Design the moving rear edge of a tailplane. The datum is the hinge axis, with y from the middle.

- The fins leave 1,050 mm between them. A 1 mm plate will close each end.
- The fixed tailplane is 18 mm thick at the hinge, and its skin stops 4.5 mm ahead of the axis.
- Hinge points sit at y = ±50, ±260 and ±470. Each has a 4.7 mm round shank reaching 30 mm aft, and a knuckle up to 8 mm wide on the axis. The pair at ±50 holds the part sideways; the other four let it slide 1.2 mm each way.
- A control horn goes under it at y = 15, with two 3 mm pegs. They stand square to the underside, 16 and 31 mm behind the axis as measured along that face.

It swings ±25° and needs 50 to 65 mm of chord behind the hinge. Air load gives 0.8 N m about the hinge at 35 m/s. Sun and rain are normal. We build 150 a year. Two ailerons, 1.4 m a set, can share the section.

One constant section over more than a metre, shared with the ailerons, comes to about 370 m a year. That justifies an extrusion die. ABS is light, takes paint and bonds well.

The nose is a 9 mm radius about the hinge, so the gap to the 18 mm tailplane stays the same at every angle. Two flat flanks run to a thin edge 58 mm behind the axis.

The walls are 0.8 mm. Three inner webs stand 6, 12 and 24 mm behind the hinge. Each 30 mm shank passes through all three, so it is bonded at three places and not just in one thin skin. The closed cells also give the torsional stiffness that a single horn near the middle needs.

The length is sawn to 1,043 mm, which leaves 2.5 mm of air at each end outside the plates. The sun sets that gap. ABS grows about 0.09 mm per metre and kelvin, while the tailplane's carbon spar keeps the fins where they are. From 20 to 60 °C each half gains 1.9 mm. With 1.5 mm of air it would bind on the fin; with 2.5 mm it keeps 0.6 mm.

The same heat makes the hinge points at ±470 slide 1.7 mm, which is 0.5 mm more than they allow. Their designer is asked to let the four outer ones slide 2 mm each way. With a 2 mm tongue, that leaves 1 mm cheeks in an 8 mm knuckle. Until they have it, the elevator can still bind there.

Notches of 9.5 mm in the nose let the knuckles in. The knuckles then slide inside the hollow nose. Only the 4.7 mm shank ahead of each one stands in the notch, with 2.1 mm free on both sides, so the longer slide fits. The horn's two holes go through the lower flank only.

The part in CadQuery (millimetres):

```python
"""Elevator."""

import math
import cadquery as cq

FLAP_CHORD, FLAP_R, FLAP_WALL, FLAP_WEBS = 58, 9, 0.8, (6, 12, 24)  # ailerons and elevator share one section
FLAP_GAP = 2.5  # air outside each end plate; each half grows 1.9 from 20 to 60 degrees C
END_PLATE = 1
ELEVATOR_HINGES = (-470, -260, -50, 50, 260, 470)
ELEVATOR_HORN = 15
HINGE_D, HINGE_REACH, NOTCH_D, NOTCH_X = 4.7, 30, 9.5, 7.5
HINGE_HOLE = HINGE_D + 0.1
HORN_PEGS = (16, 31)
PEG_D = 3
STAB_HALF = 525
ELEVATOR_ENDS = (FLAP_GAP - STAB_HALF, STAB_HALF - FLAP_GAP)


def flap_lean(r=FLAP_R, chord=FLAP_CHORD):
    return math.asin((r - 0.9) / chord)


def flap_solid(y0, y1, r, chord, wall=0.0):
    """A control surface's section: a round nose about the hinge and two flat flanks."""
    lean = flap_lean(r, chord)
    r -= wall
    tail = min(chord, (r - 0.6 * math.cos(lean)) / math.sin(lean))
    x, z = -r * math.sin(lean), r * math.cos(lean)
    tail_z = (r - tail * math.sin(lean)) / math.cos(lean)
    return (
        cq.Workplane("XZ", origin=(0, y1, 0))
        .moveTo(x, -z)
        .threePointArc((r, 0), (x, z))
        .lineTo(-tail, tail_z)
        .lineTo(-tail, -tail_z)
        .close()
        .extrude(y1 - y0)
    )


def flap(y0, y1, hinges, horn):
    y0, y1 = y0 + END_PLATE, y1 - END_PLATE
    webs = (
        cq.Workplane("XY", origin=(0, (y0 + y1) / 2, 0))
        .pushPoints([(-station, 0) for station in FLAP_WEBS])
        .box(FLAP_WALL, y1 - y0 + 40, 40)
    )
    room = flap_solid(y0, y1, FLAP_R, FLAP_CHORD, FLAP_WALL).cut(webs)

    notches = (
        cq.Workplane("XY", origin=(0, 0, -FLAP_R))
        .pushPoints([(NOTCH_X, y) for y in hinges])
        .circle(NOTCH_D / 2)
        .extrude(2 * FLAP_R)
    )
    hinge_holes = (
        cq.Workplane("YZ")
        .pushPoints([(y, 0) for y in hinges])
        .circle(HINGE_HOLE / 2)
        .extrude(-HINGE_REACH)
    )
    # square to the lower flank of the section
    peg_holes = (
        cq.Workplane("XY", origin=(0, 0, -FLAP_R - 1))
        .pushPoints([(-station, horn) for station in HORN_PEGS])
        .circle((PEG_D + 0.1) / 2)
        .extrude(3)
        .rotate((0, 0, 0), (0, 1, 0), math.degrees(flap_lean()))
    )

    return (
        flap_solid(y0, y1, FLAP_R, FLAP_CHORD)
        .cut(room)
        .cut(notches)
        .cut(hinge_holes)
        .cut(peg_holes)
    )


result = flap(*ELEVATOR_ENDS, ELEVATOR_HINGES, ELEVATOR_HORN)
```
